Design the visible front half of a robot camera's left arm; yearly need 100,000. The arm hangs from the shoulder, is hollow and doesn't bend at the elbow. Dimensions run outward from the robot's centre plane (x), forward (y) and up from the shoulder's axis (z); the rear half meets this one at y 0. The rear half has 2 mm holes at (x, z) 35, -7.8 and 38.5, -28.3; the heads of its 8 mm long screws seat 3 mm behind the joint. Between the halves lie the shoulder hub, a ball of 5 mm radius at x 29.6 with a tab 3 mm thick and 5.4 mm wide down to the first hole, and the fist's wrist, 7.2 mm wide and 8.8 mm deep at x 37.8, with a 9.2 mm wide head from z -40.9 to -39.5. The fist's thumb, 11 x 4 mm, is centred at x 33.4, z -43, rises outward at 40° and reaches y 10.2. A 3 mm trim peg enters the outer side at z -35.6. The arm may be pulled with 10 N, and the torso reaches x 28.5.

Since this is the face that buyers see, it has no screw holes on the outside. Two blind bosses, 3.7 mm at the tip, take 1.7 mm tapping screws from the rear half. The upper boss stops 1.5 mm short of the joint, because half of the hub's 3 mm tab lies there and is clamped by the screw.

The hub's ball, the fist's wrist and the trim's peg each have half their seat here. Hub and fist are held once the arm is closed; the trim is glued on afterwards. A slot at the lower edge lets the thumb lie across the wrist with 0.1 mm round it.

ABS, injection moulded, suits the small load and gives a good surface. The half opens straight forward. Its 1.8 mm wall follows the outside, which keeps sink marks away from most of it. A round boss on the outer side suggests an elbow pin. Below z -25.5 the forearm's inner side, and its front as far out as x 40, are sunk 0.6 mm, which leaves 1.2 mm of wall there, with three raised bands; both are decoration only.

Three places are thinned so that they don't sink. Solid, the pin's boss would be about 2.9 mm thick; a hollow 1 mm deep and 4 mm across behind it leaves 1.9 mm. The web inside the elbow would also be about 2.9 mm thick if the forearm's room ended at z -19.25; its middle reaches up to z -18.2, still 1.8 mm from the outside, which leaves a web of 1.8 mm. The lower screw hole is 7.3 mm deep, though the screw reaches only 5 mm into it: a hole of 6.8 mm would leave 1.8 mm in front of it where the wall around is 1.2 mm, and this one leaves 1.3 mm.

The part in CadQuery (millimetres):

```python
"""Left arm front."""

import math
import cadquery as cq

DRAFT = 0.6
SMALL_SCREW = dict(d=1.7, pilot=1.35, boss=3.7, tube=5.8)
HUB_R, HUB_X = 5, 29.6
TAB_ROOT, TAB_W, TAB_T = (32.8, -3.4), 5.4, 3
ARM_WALL = 1.8
UPPER_ARM = [(-3.3, 33.3, 34.5, -0.4, 0.9, 2, 0), (-2.2, 31.7, 36.1, -1.9, 3.7, 2.1, 0), (1, 30.2, 38.4, -4.2, 6.2, 2.3, 0), (6, 29.3, 40.7, -7.2, 7.2, 2.5, 0),
             (10.5, 29.3, 42, -8.4, 7.3, 2.6, 0), (13, 29.5, 42.4, -8, 7.2, 2.6, 0), (15, 30.1, 42.3, -5.4, 7, 2.6, 0), (16.8, 31.3, 41.4, -3.2, 6.3, 2.6, 0), (18.2, 33, 40, -2, 4.4, 2.6, 0)]
FOREARM = [(17.3, 32, 41.8, -5.5, 5.5, 2.6, 0), (19.5, 30.2, 44, -7.9, 7.9, 2.7, 0), (23, 29.4, 45.8, -9, 9, 2.8, 0), (30, 29.5, 47.2, -9.2, 9.2, 2.8, 0),
           (36, 30.1, 47.1, -8.8, 8.8, 2.8, 0), (41, 30.7, 45.8, -8.2, 8.2, 2.8, 0), (42.8, 31.2, 44.6, -7.6, 7.6, 2.8, 0)]
ARM_SCREWS = [(35, -7.8), (38.5, -28.3)]
ELBOW_BOSS_Z, ELBOW_BOSS_X = -10.3, 42.9
ELBOW_WAY_X, ELBOW_WAY = 36.4, 2.8
ELBOW_ROOM_Z, ELBOW_ROOM = (18.2, 19.6), (33.5, 39.4, -4, 4, 2.6)  # the top of the forearm's room, down from the shoulder's axis, and its outline
FIELD_X, FIELD_Z, FIELD_DEPTH = 40, -25.5, 0.6
BANDS, BAND_W, BAND_X = (-28.8, -32.4, -36), 2.2, 36.3
WRIST_Z, WRIST_X = -42.8, 37.8
WRIST_NECK = (7.2, 8.8)
THUMB_AT, THUMB, THUMB_ANGLE, THUMB_Y = (33.4, -43), (11, 4), 40, 10.2
CROSS_Z = -35.6
CROSS_PEG = 3


def ease(t):
    t = min(max(t, 0), 1)
    return t * t * (3 - 2 * t)


def evenly(rows, count):
    """Rows at even steps, on curves that pass through the given ones and never overshoot them."""
    run = [0]
    for a, b in zip(rows, rows[1:]):
        run.append(run[-1] + math.hypot(b[0] - a[0], max(abs(v - u) for u, v in zip(a[1:5], b[1:5]))))
    rates = [[(v - u) / (t - s) for u, v in zip(a, b)] for a, b, s, t in zip(rows, rows[1:], run, run[1:])]
    slopes = [rates[0], *([2 * p * q / (p + q) if p * q > 0 else 0 for p, q in zip(a, b)] for a, b in zip(rates, rates[1:])), rates[-1]]
    out = []
    for i in range(count):
        s = run[-1] * i / (count - 1)
        k = min(sum(r <= s for r in run), len(rates)) - 1
        h = run[k + 1] - run[k]
        t = (s - run[k]) / h
        out.append([a + (b - a) * ease(t) + h * t * (1 - t) * ((1 - t) * p - t * q) for a, b, p, q in zip(rows[k], rows[k + 1], slopes[k], slopes[k + 1])])
    return out


def inset(rows, depth):
    """The rows of the surface that lies depth inside the given one (outside, if negative)."""
    fine, out = evenly(rows, 240), []
    for row in fine:
        if fine[0][0] + depth <= row[0] <= fine[-1][0] - depth:
            near = [(q, math.copysign(math.sqrt(depth**2 - (q[0] - row[0]) ** 2), depth)) for q in fine if abs(q[0] - row[0]) < abs(depth)]
            edges = [way * (max if depth > 0 else min)(way * q[i] + d for q, d in near) for i, way in ((1, 1), (2, -1), (3, 1), (4, -1))]
            out.append([row[0], *edges, *row[5:]])
    return out


def section(row, count):
    """The closed outline of one row: a superellipse, rounded a little more for draft."""
    height, x0, x1, y0, y1, n, slope = row
    points = []
    for k in range(count):
        turn = math.tau * (k / count - 0.25)
        c, s = math.cos(turn), math.sin(turn)
        r = 0.9 * (abs(c) ** n + abs(s) ** n) ** (-1 / n) + 0.1
        y = (y1 if s > 0 else -y0) * r * s
        points.append(cq.Vector((x0 + x1) / 2 + (x1 - x0) / 2 * r * c, y, -(height + slope * y)))
    return cq.Wire.assembleEdges([cq.Edge.makeSpline(points, periodic=True, parameters=list(range(count + 1)))])


def hull(rows, depth=0, steps=12, count=32):
    """A smooth solid through rows, which hang down from z = 0. It is widest at y = 0."""
    rows = evenly(inset(rows, depth) if depth else rows, steps)
    return cq.Workplane(obj=cq.Solid.makeLoft([section(row, count) for row in rows]))


LEAN = math.tan(math.radians(DRAFT))


def cone(r1, r2, length, at):
    """A cone that runs from at toward +y."""
    return cq.Workplane(obj=cq.Solid.makeCone(r1, r2, length, cq.Vector(*at), cq.Vector(0, 1, 0)))


def post(d, length, at):
    """A round boss or well that widens from its tip by the draft."""
    return cone(d / 2, d / 2 + LEAN * length, length, at)


def rib(width, height, length, at):
    """A rib that widens from its tip by the draft, toward -y."""
    grow = LEAN * length
    return (
        cq.Workplane("XZ", origin=at)
        .rect(width, height)
        .workplane(offset=length)
        .rect(width + 2 * grow, height + 2 * grow)
        .loft(ruled=True)
    )


def pilot(screw, depth, at):
    """The hole that a tapping screw cuts its thread in, with a lead-in."""
    mouth = screw["pilot"] / 2 + 0.03
    return cone(mouth, mouth - LEAN * depth, depth, at).union(cone(screw["d"] / 2 + 0.1, screw["pilot"] / 2, 0.3, at))


def between(low, high):
    """All between two heights; it narrows for draft on both sides of y = 0."""
    rise = 50 * LEAN
    return (
        cq.Workplane("YZ")
        .polyline([(0, low), (50, low + rise), (50, high - rise), (0, high), (-50, high - rise), (-50, low + rise)])
        .close()
        .extrude(60)
    )


def elbow_turned(points):
    """A profile turned about the axis of the elbow's pin."""
    return (
        cq.Workplane("XZ", origin=(ELBOW_BOSS_X, 0, ELBOW_BOSS_Z))
        .polyline(points)
        .close()
        .revolve(360, (0, 0), (1, 0))
    )


def arm_skin():
    # the sunk inner side of the forearm, which runs on over front and back to FIELD_X, with three bands left standing
    field = (
        cq.Workplane(origin=(FIELD_X - 8, 0, FIELD_Z - 12))
        .box(16, 24, 24)
        .edges("|Y")
        .fillet(3)
    )
    bands = (
        cq.Workplane("XZ", origin=(0, 13, 0))
        .pushPoints([(BAND_X - 7, z) for z in BANDS])
        .slot2D(14, BAND_W)
        .extrude(26)
    )
    field = field.cut(bands).cut(hull([*FOREARM[:-1], (44, *FOREARM[-1][1:])], FIELD_DEPTH))
    return (
        hull(FOREARM)
        .cut(field)
        .intersect(between(WRIST_Z + 0.01, 0))
        .union(hull(UPPER_ARM, steps=16))
        .union(elbow_turned([(0.1, 0), (0, 1.7), (-0.4, 2), (-0.5, 3), (-2.6, 4.2), (-2.6, 0)]))
    )


def arm_seats():
    """The seats of hub, fist and trim (the cross), which lie half in each half"""
    x, z = ARM_SCREWS[0]
    dx, dz = x - TAB_ROOT[0], z - TAB_ROOT[1]
    # a sphere whose poles lie on y
    hub = cq.Workplane(cq.Plane((HUB_X, 0, 0), (1, 0, 1), (0, -1, 0))).sphere(HUB_R + 0.1)
    tab = (
        cq.Workplane("XZ", origin=(TAB_ROOT[0] + dx / 2, TAB_T / 2, TAB_ROOT[1] + dz / 2))
        .slot2D(math.hypot(dx, dz) + TAB_W + 0.2, TAB_W + 0.2, math.degrees(math.atan2(dz, dx)))
        .extrude(TAB_T)
    )
    tube = cq.Workplane("XZ", origin=(x, TAB_T / 2, z)).circle(SMALL_SCREW["tube"] / 2 + 0.1).extrude(TAB_T)
    neck = WRIST_NECK[1] / 2 + 0.05
    wrist = rib(WRIST_NECK[0] + 0.1, 4, neck, (WRIST_X, neck, WRIST_Z + 0.5))
    cross = cq.Workplane("YZ", origin=(FOREARM[4][2] - 3, 0, CROSS_Z)).circle(CROSS_PEG / 2 + 0.05).extrude(4)
    return hub.union(tab).union(tube).union(wrist).union(cross)


def arm_room(boss):
    room = (
        hull(FOREARM, ARM_WALL)
        .intersect(between(WRIST_Z + ARM_WALL + 0.05, -FOREARM[0][0] - ARM_WALL - 0.15))
        .union(hull(UPPER_ARM[1:], ARM_WALL, steps=16))
        .union(hull([(z, *ELBOW_ROOM, LEAN) for z in ELBOW_ROOM_Z], steps=2))  # leaves the web inside the elbow as thick as the wall
        .union(elbow_turned([(-1.8, 0), (-1.9, 1.7), (-2.4, 2), (-4, 2), (-4, 0)]))  # the hollow behind the pin's boss
        .union(rib(4.2, 6, ELBOW_WAY + 0.5, (ELBOW_WAY_X, ELBOW_WAY, -FOREARM[0][0])))
    )
    for x, z in ARM_SCREWS:
        room = room.cut(post(boss, 10, (x, -0.5, z)))
    return room


def make_right_arm_front():
    thumb = (
        cq.Workplane("XZ", origin=(THUMB_AT[0], 0, THUMB_AT[1]))
        .transformed(rotate=(0, 0, THUMB_ANGLE))
        .rect(THUMB[0] + 0.2, THUMB[1] + 0.2)
        .extrude(-THUMB_Y)
        .edges("|Y")
        .fillet(0.9)
    )
    (x0, z0), (x1, z1) = ARM_SCREWS
    return (
        arm_skin()
        .intersect(cq.Workplane().box(120, 50, 120, centered=(True, False, True)))
        .cut(arm_room(SMALL_SCREW["boss"]))
        .cut(arm_seats())
        .cut(thumb)
        .cut(pilot(SMALL_SCREW, 4.4, (x0, TAB_T / 2, z0)))
        .cut(pilot(SMALL_SCREW, 7.3, (x1, 0, z1)))  # cores the boss down to the sunk wall
    )


right = make_right_arm_front()

result = right.mirror("YZ")
```
